- Carries two 72 MHz whip aerials at the tail of an unmanned helicopter, insulated from the airframe and from each other.
- It mounts on the left face of a vertical metal sheet with three M4 threads, at (aft, up) = (22, -12), (22, 10) and (-26, 10) mm from the datum.
- Each whip has an M6 stud 11 mm long and a round foot 16 mm across.
- One whip stands upright. The other points forward and 24° down. Both axes lie 17 mm out from the sheet.
- Each whip is 545 mm long and shakes in the rotor's wash.
- Sun, rain and crop chemicals.
- 200 helicopters a year, one block each.

Insulation rules out metal. Acetal cuts cleanly, holds a thread and takes up hardly any water, so the block is milled from acetal plate, and drilled and tapped in a jig. The plate is a black, UV-stabilised grade, since natural white acetal turns brittle in the sun.

Each whip needs a flat face square to its axis. The top is level, with 19 mm of flat between its rounded corners; the lower front corner is cut to a slope 18 mm long, a little more than the whip's 16 mm foot. The body is 28 mm thick, which leaves 8 mm of plastic outside each M6 thread.

The threads are 12 mm deep, two diameters, because plastic threads are weak. Their core holes end about 3 mm apart, so the studs never touch.

Toward the sheet the block spreads into a foot 5 mm thick that reaches all three screws. They stand clear of the whips' feet, so a key gets to them. Washers belong under their heads, since acetal creeps.

The model, in CadQuery:

```python
"""Aerial block."""

import math
import cadquery as cq

SIDES = (1, -1)


def polar(radius, degrees):
    return radius * math.cos(math.radians(degrees)), radius * math.sin(math.radians(degrees))


PITCH = {3: 0.5, 4: 0.7, 5: 0.8, 6: 1, 8: 1.25, 10: 1.5, 14: 1.25}
CLEAR = {3: 3.4, 4: 4.5, 5: 5.5, 6: 6.6, 8: 9, 10: 10.5}
WHIP_LEAN = 24
BLOCK_SCREWS = [(22, -12), (22, 10), (-26, 10)]
BLOCK_FOOT = 5


def tap(body, plane, size, depth):
    """Blind tapped holes, with the core hole three pitches deeper."""
    thread = cq.Workplane(plane).circle(size / 2).extrude(-depth)
    core = cq.Workplane(plane).circle((size - PITCH[size]) / 2).extrude(-(depth + 3 * PITCH[size]))
    return body.cut(thread).cut(core)


def whip_planes():
    """In the aerial block's frame: one whip stands on it, and one leaves it forward and down."""
    return [
        cq.Plane(origin=(17, 0, 16), xDir=(1, 0, 0), normal=(0, 0, 1)),
        cq.Plane(origin=(17, -17, -10), xDir=(1, 0, 0), normal=(0, *polar(-1, WHIP_LEAN))),
    ]


slant = [whip_planes()[1].toWorldCoords((0, s * 9, 0)).toTuple()[1:] for s in SIDES]

foot = (
    cq.Workplane("YZ")
    .polyline(BLOCK_SCREWS + [(-12, -12)])
    .close()
    .offset2D(7)
    .extrude(BLOCK_FOOT)
)
block = (
    cq.Workplane("YZ")
    .polyline([(13, slant[1][1]), (13, 16), (-13, 16), *slant])
    .close()
    .extrude(28)
    .edges("|X")
    .edges(">Y or >Z")
    .fillet(4)
    .union(foot)
    .cut(cq.Workplane("YZ").pushPoints(BLOCK_SCREWS).circle(CLEAR[4] / 2).extrude(BLOCK_FOOT))
)
for plane in whip_planes():
    block = tap(block, plane, 6, 12)

result = block
```
